- Hub on which a harvester's saw bar swings round its motor.
- Datum: the ring's front end.
- Inside: a fixed journal of 94.94 mm. Two flanged bronze bushes run on it, each 100 mm outside and 18 mm long, with a 2 mm flange that rests on the ring's end.
- The flanges leave 42 mm for the ring.
- Outside: two 10 mm plates with 125.4 mm holes, one from 0 to 10 mm and one from 36 to 46 mm. A cylinder's pin sits in both plates; the second also holds the bar.
- Load: up to 9 kN from the cylinder. In a cut the plates share 510 N m, and the ring passes the first one's part to the second.
- Swings 100° and back at each cut, in sawdust and chain oil.
- Hand greased. One a head, 60 a year.

Turning moment has to pass from one plate to the other, so the ring is a plain thick tube welded to both. I turn it from S355 tube to 125 mm outside, 42 mm long and with a 100 mm bore. The 12.5 mm wall is far stiffer in twist than 510 N m needs, and it gives the welds enough metal to limit distortion.

The bore is finished after welding, in one pass from end to end, so both bushes lie in line. No inner shoulders are needed, because the bushes stop on their flanges.

Two 18 mm bushes leave a 6 mm gap at mid-length. An M6 hole for the grease nipple opens into that gap, so one nipple feeds both. Pressure on the bushes is low: 9,000 / (95 × 36) = 2.6 MPa.

The model, in CadQuery:

```python
"""Saw ring. Its nipple greases the gap between its two bushes."""

import cadquery as cq

NIPPLE = 6
SAW_SEAT = 100
SAW_RING = 125
SAW_RING_LENGTH = 42


def ring(bore, outside, length, c=0.5):
    return (
        cq.Workplane("XY")
        .circle(outside / 2)
        .circle(bore / 2)
        .extrude(length)
        .edges("%CIRCLE")
        .chamfer(c)
    )


nipple_hole = (
    cq.Workplane("YZ")
    .center(0, SAW_RING_LENGTH / 2)
    .circle(NIPPLE / 2)
    .extrude(SAW_RING)
)

result = ring(SAW_SEAT, SAW_RING, SAW_RING_LENGTH).cut(nipple_hole)
```
